A user sets how deep a rotary evaporator's flask dips by sliding a stop along a slotted column and clamping it by hand. Design the hand part of that clamp. Depths are from the slot's front edges, where it bears.

- Column: fixed tube, 134 mm across, 3 mm wall, with an upright slot 8.4 mm wide.
- Stop block: behind the wall, with an M6 thread right through it. Its back is 17.4 mm behind the datum, and a moving frame passes 1.5 mm behind that.
- Outer column: slides down over the fixed one. Its face is 5.1 mm in front of the datum. It straddles this part with a notch 15 mm wide, whose round top ends up concentric with the thread.
- Tightened with two fingers to 0.5 N m, often with wet hands.
- Wiped with ethanol.
- Production: 1,000 a year.

The clamp must pull on a thread behind the wall, yet let a second tube slide between its grip and that wall. So it has a narrow stem and a wide head.

The stem is 13 mm across at its tip and 13.4 mm at the grip, which leaves 0.8 mm in the notch. It is 6 mm long, so the grip's back clears the outer column by 0.9 mm.

The grip is 28 mm across: 0.5 N m then takes 18 N from each of two fingers, and 24 flutes keep wet ones from slipping. On an M6 thread this clamps with about 0.5 N m / (0.2 x 6 mm) = 420 N.

A plastic thread would wear, so the knob is moulded round a steel hexagon bolt, whose flats carry the torque. The bolt ends 17 mm behind the datum, just inside the block, clear of the moving frame. Glass-filled PA6 is stiff and stands ethanol. A ring cored 6 mm deep from the back leaves 2.3 to 3 mm in face and rim, so the face does not sink.

The part in OpenSCAD (millimetres):

```openscad
// Stop knob. z = 0 is the stem's tip, which bears on the fixed column; z points out to the user. A hexagon bolt is moulded in.

$fn = 96;
eps = 0.01;

taper = 1;
grip_z = 6;
grip_height = 9;
grip_radius = 14;
notches = 24;
notch_radius = 1.2;
notch_circle = 14.5;
groove_top = 12;
bolt_z = 8;

module make_hexagon(flats, height) {
    cylinder(r = flats / 2 / cos(30), h = height, $fn = 6);
}

module make_stop_bolt() {
    make_hexagon(10, 4);
    translate([0, 0, -25])
        cylinder(r = 3, h = 25 + eps);
}

module grip() {
    difference() {
        cylinder(r1 = grip_radius, r2 = grip_radius - grip_height * tan(taper), h = grip_height, $fn = 192);
        for (i = [0 : notches - 1])
            rotate([0, 0, 7.5 + i * 360 / notches])
                translate([notch_circle, 0, -eps])
                    cylinder(
                        r1 = notch_radius - eps * tan(taper),
                        r2 = notch_radius + (grip_height + eps) * tan(taper),
                        h = grip_height + 2 * eps
                    );
    }
}

// The hollow under the grip, around the stem.
module hollow() {
    rotate_extrude($fn = 192)
        polygon([
            [0, grip_z - eps], [11, grip_z - eps], [11, grip_z],
            [10.8, groove_top], [0, groove_top]
        ]);
}

// The knob's stem, up to the hollow's floor.
module inner_column() {
    rotate_extrude($fn = 192)
        polygon([
            [0, 0], [6.5, 0], [6.9, groove_top],
            [6.9, groove_top + eps], [0, groove_top + eps]
        ]);
}

module knob() {
    difference() {
        union() {
            difference() {
                translate([0, 0, grip_z])
                    grip();
                hollow();
            }
            inner_column();
        }
        translate([0, 0, bolt_z])
            make_stop_bolt();
    }
}

knob();
```
